We need the cloth piece that covers the back of the left hand in a powered glove-like device. Four of the device's five control cables slide over it (the thumb's passes beside it), and it anchors a strap that stops the whole hand harness from creeping toward the elbow.

Datum: wrist centre, x toward the thumb, y toward the fingers, z out of the back of the hand. The back of the hand lies at about z = 10, its little-finger edge at x = -24.5. A wrist pad is sewn on along y = 30. The knuckle axes are at y = 97 (little finger, x = -17), 101 (x = 0), 104 (x = 20) and 98 (index, x = 40), and must bend freely. The 11 mm wide strap joins at x = 53, y = 80 to 91, z = 7, and pulls with 75 N down into the thumb's web. The thumb must swing freely. It is worn on skin, with sweat. 20 a year.

The strap's 75 N decides the cloth. Stretchy fabric would let the harness creep, so I laminate it to a woven, low-stretch lining, 1.5 mm thick in all. Over the strap's 11 mm that is 75 / (11 x 1.5) = 4.5 MPa.

The piece is shaped on a last, so that it follows the hand without folds under the cables. It starts at y = 30, where the pad is sewn on, and its front edge stays at y = 90.5 to 92.5 over the fingers, more than 4 mm behind every knuckle axis. On the little-finger side it runs round the edge of the hand down to z = -5.

The thumb side is cut back along the thumb's root. Ahead of that cut a tab reaches out to about x = 58 and curves down into the web. It is about 15 mm wide where the strap is sewn on, enough for the strap's 11 mm. The corners on that side are rounded to 2 mm, except the rear one at x = 36, y = 30.

The model, in build123d:

```python
"""Hand panel."""

import math
from build123d import *

PANEL_T, PANEL_HEM = 1.5, -5
PANEL_ROWS = [
    (20, -24.7, 38, -27, 9.7, 2.4, -9), (38, -25.2, 45, -26, 10.2, 2.6, -7), (56, -26.2, 54, -22, 10.2, 2.8, -6),
    (72, -24.8, 57, -16, 10.2, 3.2, -5), (86, -24.6, 61, -13, 9.9, 3.4, -5), (100, -24.6, 61, -11, 9.4, 3.4, -5),
]
PANEL_OUTLINE = [(-32, 30), (36, 30), (44, 47), (50, 53), (53, 63), (51.5, 78), (58.5, 85), (57, 92), (51, 95.5), (47, 91.5), (25, 90.5), (0, 92), (-32, 92.5)]


def sin(degrees):
    return math.sin(math.radians(degrees))


def cos(degrees):
    return math.cos(math.radians(degrees))


def section(y, x0, x1, z0, z1, n, mid):
    """Points of a superellipse across y; n is its fullness, or (above, below)."""
    above, below = n if isinstance(n, tuple) else (n, n)
    points = []
    for angle in range(0, 360, 15):
        c, s = cos(angle), sin(angle)
        power = above if s >= 0 else below
        reach = (abs(c) ** power + abs(s) ** power) ** (-1 / power)
        points.append(Vector((x0 + x1) / 2 + (x1 - x0) / 2 * reach * c, y, mid + (z1 - mid if s >= 0 else mid - z0) * reach * s))
    return points


def hull(rows, grow=0):
    """A smooth body through rows, grown all round by a cloth's thickness."""
    rings, faces = [section(*row) for row in rows], []
    for k, ring in enumerate(rings):
        grown = []
        for i, p in enumerate(ring):
            across, along = ring[(i + 1) % len(ring)] - ring[i - 1], rings[min(k + 1, len(rings) - 1)][i] - rings[max(k - 1, 0)][i]
            out = Vector(across.Z, 0, -across.X).normalized()
            grown.append(p + out * grow * math.hypot(1, along.dot(out) / along.Y))
        faces.append(Face(Wire([Edge.make_spline(grown, periodic=True, parameters=list(range(len(ring) + 1)))])))
    with BuildPart() as part:
        loft(faces)
    return part.part


def panel_outline():
    with BuildSketch() as sketch:
        Polygon(*PANEL_OUTLINE, align=None)
        fillet([v for v in sketch.vertices() if v.X > 40], 2)
    return sketch.sketch


rows = PANEL_ROWS
thickness = PANEL_T
outline = panel_outline()
edge = PANEL_HEM
side = 1

with BuildPart() as part:
    add(hull(rows, thickness))
    add(hull(rows), mode=Mode.SUBTRACT)
    with BuildSketch(Plane.XY.offset(edge)):
        add(outline)
    extrude(amount=50, dir=(0, 0, side), mode=Mode.INTERSECT)

result = part.part
```
